- Carries a plastic-welding extruder and its air blower, between two steel side plates whose inner faces are 122 mm apart.
- Datum: the extruder's axis; y points to the rear. A front angle stands at y = -148, a back plate at y = 75.
- Extruder: its 40 mm barrel hangs through. Its 80 mm foot stands on top, with M6 threads on a 46 mm square.
- Blower: at y = -96, with a 36 mm spigot passing down and M5 threads at x = ±27.
- Guard: M4 screws from above at x = ±42, y = -52 and 40.
- Leads: 18 mm grommets at (0, -52) and (±24, -55). An M4 earth terminal goes underneath.
- Load: 25 kg in any direction, and up to 50 N m tilting the extruder fore and aft.
- Heaters at 230 to 300 °C hang below.
- 10 a year.

Nearly everything here is a hole in the right place, so this is a flat laser-cut plate: S235, 122 × 223 × 6 mm, filling the space between sides, angle and back plate. It is welded in along its edges and painted.

The weakest line crosses the three grommets and two guard screws, where 60 mm of width is left. Even if all 50 N m crossed it, 60 × 6² / 6 = 360 mm³ gives 139 MPa. The side plates take much of that load first.

The barrel and the blower's spigot each get 1 mm of room all round, so the hot barrel doesn't touch the plate. Extruder and blower are screwed on from below through clearance holes. The guard's screws and the earth screw have M4 threads in the plate, so they need no nuts.

The part in build123d (millimetres):

```python
"""Holder deck."""

from build123d import *

CLEAR = {3: 3.4, 4: 4.5, 5: 5.5, 6: 6.6, 8: 9, 10: 11}  # clearance holes
BLOCK_H = 30
UPRIGHT_X = 100
UPRIGHT_T = 3
GUIDE_X = UPRIGHT_X - UPRIGHT_T - BLOCK_H
HOLDER_T = 6
HOLDER_FRONT = -148
HOLDER_REAR = 75
BARREL_D = 40
FEED_BOLT = 23
AIR_Y = -96
AIR_D = 36
AIR_BOLT_X = 27
GROMMETS, GROMMET_D, DECK_EARTH = [(0, -52), (24, -55), (-24, -55)], 18, (-44, -72)
BASE_SCREWS = [(x, y) for x in (-42, 42) for y in (-52, 40)]


def grid(*sizes):
    """The four corners of a rectangle about the origin."""
    return [(i * sizes[0] / 2, j * sizes[1] / 2) for i in (-1, 1) for j in (-1, 1)]


def outline(corners, plane=Plane.XY):
    """A face from corners (x, y) or (x, y, radius)."""
    with BuildSketch(plane) as sketch:
        Polygon(*[c[:2] for c in corners], align=None)
        for corner in corners:
            if len(corner) > 2:
                fillet(sketch.vertices().sort_by_distance(corner[:2])[0], corner[2])
    return sketch.sketch.faces()[0]


def plate(corners, thickness, holes=()):
    """A flat piece from z = 0 up, with through holes (x, y, d)."""
    with BuildPart() as flat:
        extrude(outline(corners), amount=thickness, dir=(0, 0, 1))
        for x, y, d in holes:
            with Locations((x, y, thickness)):
                Hole(d / 2)
    return flat.part


HOLDER_HALF = GUIDE_X - HOLDER_T

corners = [(-HOLDER_HALF, HOLDER_FRONT), (HOLDER_HALF, HOLDER_FRONT), (HOLDER_HALF, HOLDER_REAR), (-HOLDER_HALF, HOLDER_REAR)]
holes = [(0, 0, BARREL_D + 2), (0, AIR_Y, AIR_D + 2), *[(x, y, GROMMET_D) for x, y in GROMMETS], *[(x, y, CLEAR[6]) for x, y in grid(2 * FEED_BOLT, 2 * FEED_BOLT)],
         *[(x, y, 4) for x, y in (*BASE_SCREWS, DECK_EARTH)], *[(x, AIR_Y, CLEAR[5]) for x in (-AIR_BOLT_X, AIR_BOLT_X)]]

result = plate(corners, HOLDER_T, holes)
```
